- Closes the open end of a square frame tube on a laboratory instrument. Users remove it when they join a second frame, and a coupling piece then takes its place.
- Tube: 15 mm square outside with 1.5 mm corner radii, 12 mm square inside.
- Access: one 4.5 mm hole in the tube's outer wall, 25 mm from the end, for an M4 screw.
- A carriage runs along the top of the tube, so the part may not stand above or beside the tube's outline.
- The closed frame may be at most 500 mm long; the tube is 480 mm.
- It must not rattle or pull out by hand, and it must survive repeated removal.
- Needed: 600 a year.

A push-in cap would loosen with repeated removal, so this is a solid plug held by the M4 screw. It is milled from 6061-T6 and anodised, which resists splashes and handling.

The shank is 11.6 mm square, with 0.2 mm clearance on each side in the 12 mm bore. At 35 mm long it reaches 10 mm past the screw, so the plug stays in line. The M4 thread goes right across the shank, 25 mm behind the shoulder. It has 11.6 mm of metal to engage and can be used from either side.

The head has the tube's 1.5 mm radii but is 14.4 mm square. The screw draws the shank across its 0.2 mm clearance to the outer wall, so a 15 mm head would stand 0.2 mm beside the tube. It could also sit 0.26 mm too high, as the plug can rise by 0.2 mm and tilt a little in the bore. The head's 0.3 mm step back on each side takes up either shift and keeps it within the tube's outline. It is 5 mm thick, which makes the closed frame 490 mm long. Chamfers of 0.5 mm around both end faces ease entry and remove the sharp outer edge.

CAD program (FreeCAD, mm):

```python
"""Blanking bar. Closes an end of a top bar; a coupling bar takes its place when bases are joined."""

import FreeCAD as App
import Part
from FreeCAD import Vector

EDGE = 0.5
TUBE, TUBE_R = 15, 1.5
CAP_T, CAP_SHANK, CAP_L, CAP_SCREW = 5, 11.6, 35, 25
CAP_HEAD = 14.4  # within the tube's outline even when the shank lies against a wall

shank = Part.makeBox(CAP_SHANK, CAP_L, CAP_SHANK, Vector(-CAP_SHANK / 2, 0, -CAP_SHANK / 2))
head = Part.makeBox(CAP_HEAD, CAP_T, CAP_HEAD, Vector(-CAP_HEAD / 2, -CAP_T, -CAP_HEAD / 2))
head = head.makeFillet(TUBE_R, [e for e in head.Edges if abs(e.CenterOfMass.y + CAP_T / 2) < 1e-4])
bar = shank.fuse(head).removeSplitter()

ends = [e for e in bar.Edges if any(abs(e.CenterOfMass.y - y) < 1e-4 for y in (-CAP_T, CAP_L))]
bar = bar.makeChamfer(EDGE, ends)
bar = bar.cut(Part.makeCylinder(4 / 2, TUBE, Vector(-TUBE / 2, CAP_SCREW, 0), Vector(1, 0, 0)))

result = bar
Part.show(result)
```
